Back half of a rail-mounted energy meter. Millimetres: x right, y up from the rail's middle, z forward from the meter's back.

- Rail: 35 high, lips 1 thick, front face at z 5. This part grips the lower lip and bears wire pulls of 60 N.
- Sliding catch for the upper lip: 14.4 wide, z 1.2 to 3.8, up to y 47.4; lifts 2. Shoulders at y 23; tooth, 0.6 proud in front, at y 30; spring arms out to x ±24, upper edge y 36.5, wanting 0.8 preload.
- Cover: 53 x 90, wall 1.5, edge at z 6.5. Windows at y ±35, 6 wide, z 13.4 to 15.8. Close its openings up to z 11: top edge x -21.95 to 21.8, bottom x -21.05 to 20.9; but x 1.1 to 2.85 on top to z 17.8.
- Boards: 48.8 wide, undersides z 9.4, 24.6, 39.8; notched at y 15 and -19.3 beyond x 19.4, 21.0, 22.6. The middle one spans only y 5.5 to 27.4. The lowest is also notched at y 25.5 beyond x 22.3 and at y ±35 beyond x 22.7; a switch's pins reach below it to z 8, at x 17.5 and 20.1, y 34.0 and 41.6.
- Mains inside; 100,000 a year.

The base must hold a rail, guide a slider, carry boards and latch a cover, so I mould it in one piece. PC-ABS V0 suits the mains beside it and is tough enough for snap arms.

A 1.5 mm floor carries 5 mm deep feet, cored from the back to keep the walls even. The rail recess is 35.3 mm. Three hooks, each 8.6 mm wide, reach 1.3 to 1.6 mm behind the lower lip and leave a 1.2 mm slot.

The slider runs in a 14.8 mm channel in front of four lips. Windows in the floor opposite the lips let the mould form them without lifters. Stops at y 25 end its 2 mm lift, a ledge at y 30 holds its tooth, and two round posts preload its arms.

In front, stepped posts pass through the board notches and seat the upper two boards; the rim seats the lowest. Four arms, 1.1 mm thick with 0.35 mm root fillets, carry the barbs for the cover's windows.

The part in CadQuery (millimetres):

```python
"""Base."""

import math
import cadquery as cq

WIDTH = 53
HEIGHT = 90
WALL, DRAFT, PLAY, EDGE_R = 1.5, 0.5, 0.2, 0.5
RAIL_FACE = 5  # floor of the rail recess
SEAM = RAIL_FACE + WALL
LATCH_Y, LATCH_W, LATCH_Z, LATCH_H, BARB = 35, 6, 13.4, 2.4, 0.6
RIB = 1.1
RIM_X, RIM_Y = WIDTH / 2 - WALL - PLAY, HEIGHT / 2 - WALL - PLAY
LATCH_X, LATCH_T, LATCH_ROOT_R = RIM_X - PLAY, 1.1, 0.35  # outer face and thickness of the latch arms
POST_YS, SHORT_POST_Y, POST_T, PILOT_H = (15, -19.3), 25.5, 2.4, 6  # stepped posts that guide and carry the boards
POST_STEPS = (19.8, 21.2, 22.7)  # inner edge of a post where it passes each board
MULLION_Z = 17.8  # between the upper blocks the base's wall rises to meet the cover
RECESS, LIP_SLOT, REACH = 35.3, 1.2, 1.6
FOOT_UPPER, FOOT_LOWER = 20.4, -18.3  # inner edges of the feet at the side walls
HOOK_XS, HOOK_W = (-19, 0, 19), 9
SLIDER_W = 14.4
SLIDER_T = 2.6
SLIDER_TRAVEL = 2
SLIDER_Z = RAIL_FACE - LIP_SLOT - SLIDER_T / 2
LOOP_W = 8
CATCH_TOP = 23
SPINE_W = 4
TOOTH_Y = 30
STOP_T = 1.7
ARM_Y = 36.5
ARM_POST_X, ARM_POST_D, ARM_PRELOAD = 23, 2.4, 0.8
GUIDES = [(18.3, CATCH_TOP), (40.1, RIM_Y)]  # y spans of the slider's guides
CHANNEL, GUIDE_LIP, GUIDE_LIP_T = SLIDER_W / 2 + PLAY, 1.3, SLIDER_Z - SLIDER_T / 2 - PLAY / 2
BOARD_T = 1.6
BOARD_GAP = 13.6  # from the top of one board to the underside of the next, set by the posts alone
POWER_Z = 9.4
METER_Z = POWER_Z + BOARD_T + BOARD_GAP
FRONT_Z = METER_Z + BOARD_T + BOARD_GAP
POWER_TOP = POWER_Z + BOARD_T
DIP_AT = (18.8, 37.8)
DIP_BODY = (6.6, 9.8, 7.4)
DIP_BAY = (14, 21.8, 43.2)  # left, right and inner edge
SIGNAL = dict(entry=43.2, inward=-1, slot=2.9, wall=0.6, length=15.6)
MAINS = dict(entry=-44.9, inward=1, slot=4.3, wall=1.1, length=24)
SIGNAL_PITCH = SIGNAL["slot"] + SIGNAL["wall"]
MAINS_PITCH = 11.5
PLATE_T = 1.5
CT_XS = [-18.8 + n * SIGNAL_PITCH for n in range(6)]
BUS_XS = [6 + n * SIGNAL_PITCH for n in range(3)]
MAINS_XS = [(n - 1.5) * MAINS_PITCH - (PLATE_T - MAINS["wall"]) / 2 for n in range(4)]
DETENT_GIVE = 0.35
SIDES = (-1, 1)


def bay(t, first, last):
    """Left, right and inner edge of the cover's opening for a terminal block."""
    inward, half = t["inward"], t["slot"] / 2
    ends = first - inward * (half + t["wall"] + DETENT_GIVE), last + inward * (half + PLATE_T + PLAY)
    return *sorted(ends), t["entry"] + inward * t["length"]


BAYS = [bay(SIGNAL, CT_XS[-1], CT_XS[0]), bay(SIGNAL, BUS_XS[-1], BUS_XS[0]), bay(MAINS, MAINS_XS[0], MAINS_XS[-1]), DIP_BAY]
MULLION = BAYS[0][1], BAYS[1][0]


def block(x0, x1, y0, y1, z, height, taper=0):
    """Rectangular block between two corners, raised or sunk from z."""
    return (
        cq.Workplane("XY", origin=((x0 + x1) / 2, (y0 + y1) / 2, z))
        .rect(abs(x1 - x0), abs(y1 - y0))
        .extrude(height, taper=taper)
    )


def rounded_block(width, y0, y1, z, height, taper=0):
    """Block centred in x, with rounded corners."""
    outline = cq.Sketch().rect(width, y1 - y0).vertices().fillet(EDGE_R)
    return cq.Workplane("XY", origin=(0, (y0 + y1) / 2, z)).placeSketch(outline).extrude(height, taper=taper)


def guide_lips(root, z, height):
    """The four lips behind the slider, and the windows through which they are moulded."""
    return [
        block(side * (CHANNEL + root), side * (CHANNEL - GUIDE_LIP), y0 + PLAY, y1 - PLAY, z, height)
        for side in SIDES
        for y0, y1 in GUIDES
    ]


def spring_post_outline(z):
    """Outline of the right spring post and its web to the side wall, drafted from the floor."""
    inset = (RAIL_FACE - z) * math.tan(math.radians(DRAFT))
    y = ARM_Y + ARM_POST_D / 2 - ARM_PRELOAD
    r = ARM_POST_D / 2 - inset
    diagonal = r * math.sqrt(0.5)
    return (
        cq.Workplane("XY", origin=(0, 0, z))
        .moveTo(ARM_POST_X, y + r)
        .lineTo(RIM_X + 1, y + r)
        .lineTo(RIM_X + 1, y + inset)
        .lineTo(ARM_POST_X + math.sqrt(r**2 - inset**2), y + inset)
        .threePointArc((ARM_POST_X - diagonal, y - diagonal), (ARM_POST_X, y + r))
        .close()
        .val()
    )


# floor
base = rounded_block(WIDTH, -HEIGHT / 2, HEIGHT / 2, RAIL_FACE, WALL)

# feet, cored from the back
for y0, y1 in ((FOOT_UPPER, HEIGHT / 2), (-HEIGHT / 2, FOOT_LOWER)):
    base = base.union(rounded_block(WIDTH, y0, y1, RAIL_FACE, -RAIL_FACE, DRAFT))
    base = base.cut(rounded_block(WIDTH - 2 * WALL, y0 + WALL, y1 - WALL, RAIL_FACE, -RAIL_FACE, -DRAFT))

# channel of the slider
base = base.cut(block(-CHANNEL, CHANNEL, 0, HEIGHT, RAIL_FACE, -RAIL_FACE, -DRAFT))

# lands for the rail's lower edge, ribs
for x in HOOK_XS:
    base = base.union(
        block(x - HOOK_W / 2, x + HOOK_W / 2, FOOT_LOWER - 1, -RECESS / 2, RAIL_FACE, -RAIL_FACE, DRAFT)
    )
    base = base.union(
        block(x - RIB / 2, x + RIB / 2, 1 - HEIGHT / 2, FOOT_LOWER - 1, RAIL_FACE, -RAIL_FACE, DRAFT)
    )

# guide walls, stops and spring posts
stop = CATCH_TOP + SLIDER_TRAVEL
for side in SIDES:
    for y0, y1 in ((GUIDES[0][0], stop + STOP_T), (GUIDES[1][0], GUIDES[1][1] + 1)):
        base = base.union(block(side * CHANNEL, side * (CHANNEL + WALL), y0, y1, RAIL_FACE, -RAIL_FACE, DRAFT))
    base = base.union(
        block(side * (SPINE_W / 2 + 1), side * (CHANNEL + WALL / 2), stop, stop + STOP_T, RAIL_FACE, -RAIL_FACE, DRAFT)
    )
spring_post = cq.Workplane(obj=cq.Solid.makeLoft([spring_post_outline(0), spring_post_outline(RAIL_FACE)], True))
base = base.union(spring_post).union(spring_post.mirror("YZ"))

# runners under the slider, land for the rail's upper edge, catch for the slider's tooth
runner_h = PLAY / 2 - LIP_SLOT
for y0, y1 in GUIDES:
    for side in SIDES:
        base = base.union(block(side * LOOP_W / 2, side * (LOOP_W / 2 + RIB), y0, y1, RAIL_FACE, runner_h))
base = base.union(
    block(-LOOP_W / 2 - RIB, LOOP_W / 2 + RIB, RECESS / 2, RECESS / 2 + WALL, RAIL_FACE, runner_h)
)
base = base.union(block(-1.5, 1.5, TOOTH_Y - WALL, TOOTH_Y, RAIL_FACE, runner_h))

# fixed hooks
root, tip, face = -RECESS / 2 - 0.5, REACH - RECESS / 2, RAIL_FACE - LIP_SLOT
for x in HOOK_XS:
    base = base.union(
        cq.Workplane("YZ", origin=(x, 0, 0))
        .polyline([(root, 0.8), (tip, 2.2), (tip, face - 0.4), (tip - 0.4, face), (root, face)])
        .close()
        .extrude(HOOK_W / 2 - PLAY, both=True)
    )

# rim: it centres the cover and carries the power board
rim_h = POWER_Z - SEAM
rim = rounded_block(2 * RIM_X, -RIM_Y, RIM_Y, SEAM, rim_h)
rim = rim.cut(block(RIB - RIM_X, RIM_X - RIB, RIB - RIM_Y, RIM_Y - RIB, SEAM, rim_h))
for side in SIDES:
    y = side * LATCH_Y
    rim = rim.cut(block(-WIDTH / 2, WIDTH / 2, y - LATCH_W / 2 - 1, y + LATCH_W / 2 + 1, SEAM, rim_h))
for x, half in ((0, CHANNEL + 1), (DIP_AT[0], DIP_BODY[0] / 2)):  # clear of the slider's guides and the switch's pins
    rim = rim.cut(block(x - half, x + half, 0, HEIGHT, SEAM, rim_h))
base = base.union(rim)

# sills that shut the cover's bays behind the terminals
for left, right, inner in BAYS:
    y0, y1 = math.copysign(RIM_Y - PLAY / 4, inner), math.copysign(HEIGHT / 2, inner)
    base = base.union(block(left, right, y0, y1, SEAM, POWER_TOP - SEAM, DRAFT))
base = base.union(
    block(MULLION[0] - PLAY / 2, MULLION[1] + PLAY / 2, RIM_Y - PLAY / 4, HEIGHT / 2, SEAM, MULLION_Z - SEAM, DRAFT)
)

# lips behind the slider
for lip in guide_lips(1, 0, GUIDE_LIP_T):
    base = base.union(lip)
for window in guide_lips(0, RAIL_FACE, WALL):
    base = base.cut(window)

arm_w, catch, top = LATCH_W - 2 * PLAY, LATCH_Z + PLAY, LATCH_Z + LATCH_H - PLAY
root, tip = LATCH_X - LATCH_T / 2, RIM_X + PLAY + BARB
one_side = []
for side in SIDES:
    y = side * LATCH_Y
    # latch arms
    one_side.append(block(LATCH_X - LATCH_T, LATCH_X, y - arm_w / 2, y + arm_w / 2, SEAM, top - SEAM, DRAFT))
    # barbs
    one_side.append(
        cq.Workplane("XZ", origin=(0, y, 0))
        .polyline([(root, catch), (tip, catch), (tip, catch + 0.5), (LATCH_X, top), (root, top)])
        .close()
        .extrude(arm_w / 2 - PLAY / 2, both=True)
    )
for inner, z in zip(POST_STEPS, (METER_Z, FRONT_Z, FRONT_Z + PILOT_H)):
    for y in POST_YS:
        one_side.append(block(inner, RIM_X, y - POST_T / 2, y + POST_T / 2, SEAM, z - SEAM, DRAFT))
one_side.append(
    block(POST_STEPS[2], RIM_X, SHORT_POST_Y - POST_T / 2, SHORT_POST_Y + POST_T / 2, SEAM, METER_Z - SEAM, DRAFT)
)
for part in one_side:
    base = base.union(part).union(part.mirror("YZ"))


def at_latch_root(edge):
    """Whether an edge is the outer root of a latch arm."""
    c = edge.Center()
    return abs(abs(c.x) - LATCH_X) < 0.01 and abs(abs(c.y) - LATCH_Y) < 0.01 and abs(c.z - SEAM) < 0.01


base = base.edges("|Y").filter(at_latch_root).fillet(LATCH_ROOT_R)

result = base
```
